- Closes the rear end of a metal twist pen, and backs up the drive between its barrel and a cam inside.
- Datum: the barrel's rear end; distances run forward unless stated.
- Barrel: 10.7 mm outside, 9.5 mm bore, thin aluminium that must not be stretched.
- Clip tabs inside the bore, from 2.2 to 6.8, reaching down to 2 mm above the axis.
- Cam's dog: from 9.55 to 7.15, a ring segment of 7.4 mm inner and 9.2 mm outer diameter, cut off 1.7 mm above the axis. If the cam's press fit relaxes, the cap must carry the normal twist, 40 N·mm.
- Fixed parts on the axis, up to 7.0 mm across, reach back to 7.95 and must turn freely.
- Behind the barrel there is room for up to 25 mm.
- It should match chromed parts and weigh little. 100,000 a year.

A light piece with a bright skin suggests ABS, moulded and chromed. It is bonded in: the spigot is 9.4 mm across, so 0.1 mm is left for epoxy and the thin barrel isn't stretched.

The spigot reaches 9.3 mm in, to meet the dog. Its top is cut away 1.6 mm above the axis, which clears the clip's tabs and leaves two edges for the dog to lie on, with 0.1 mm of play. At 40 N·mm one edge carries about 10 N on 1.5 mm², 7 MPa. The last 1.6 mm before the shoulder stays a full ring, to centre the cap and close the joint.

A 7.4 mm bore clears the fixed parts and runs nearly to the end, so that the wall stays between 0.9 and 1.8 mm and doesn't sink under the chrome. The visible part is 14 mm long, starts flush at 10.7 mm, and tapers to 9.7 mm with a 1.5 mm round.

The model, in FreeCAD:

```python
"""Tail cap. Bonded in the upper barrel. The flat on its spigot clears the clip's tabs and drives the cam's dog.
x = 0 is the spigot's front end, 9.3 mm inside the barrel, and x runs rearward."""

from math import radians, tan

import FreeCAD as App
import Part
from FreeCAD import Vector

CAP_L = 14
TAIL_D, CAP_END_D, CAP_ROUND = 10.7, 9.7, 1.5
EDGE = 0.1  # play between the flat and the cam's dog
BOND = 0.1
DRAFT = 0.6
DOG_Z = 1.7
UPPER_BORE = 9.5
CAP_SEAT_L, CAP_COLLAR_L, CAP_BORE, CAP_END_T = 9.3, 1.6, 7.4, 1.3


def draft(length, angle=DRAFT):
    """What a moulded diameter changes by over a length."""
    return 2 * length * tan(radians(angle))


CAP_END = CAP_SEAT_L + CAP_L
CAP_OUTSIDE = [(0, UPPER_BORE - BOND - draft(CAP_SEAT_L)), (CAP_SEAT_L, UPPER_BORE - BOND), (CAP_SEAT_L, TAIL_D), (CAP_END, CAP_END_D), (CAP_END, 0)]
CAP_INSIDE = [(0, CAP_BORE), (CAP_END - CAP_END_T, CAP_BORE - draft(CAP_END)), (CAP_END - CAP_END_T, 0)]


def radii(rows):
    return [(x, d / 2) for x, d in rows]


def polygon_face(points):
    return Part.Face(Part.makePolygon(points + points[:1]))


def circles_at(shape, x):
    return [e for e in shape.Edges if isinstance(e.Curve, Part.Circle) and abs(e.Curve.Center.x - x) < 1e-4]


profile = polygon_face([Vector(x, r, 0) for x, r in radii(CAP_OUTSIDE + CAP_INSIDE[::-1])])
cap = profile.revolve(Vector(0, 0, 0), Vector(1, 0, 0), 360)
cap = cap.makeFillet(CAP_ROUND / 3, circles_at(cap, CAP_END - CAP_END_T))
cap = cap.makeFillet(CAP_ROUND, circles_at(cap, CAP_END))

flat_l, flat_z = CAP_SEAT_L - CAP_COLLAR_L, DOG_Z - EDGE
flat_points = [(0, flat_z), (flat_l, flat_z + draft(flat_l) / 2), (flat_l + draft(TAIL_D), TAIL_D), (0, TAIL_D)]
flat = polygon_face([Vector(x, -TAIL_D, z) for x, z in flat_points]).extrude(Vector(0, 2 * TAIL_D, 0))

result = cap.cut(flat)
Part.show(result)
```
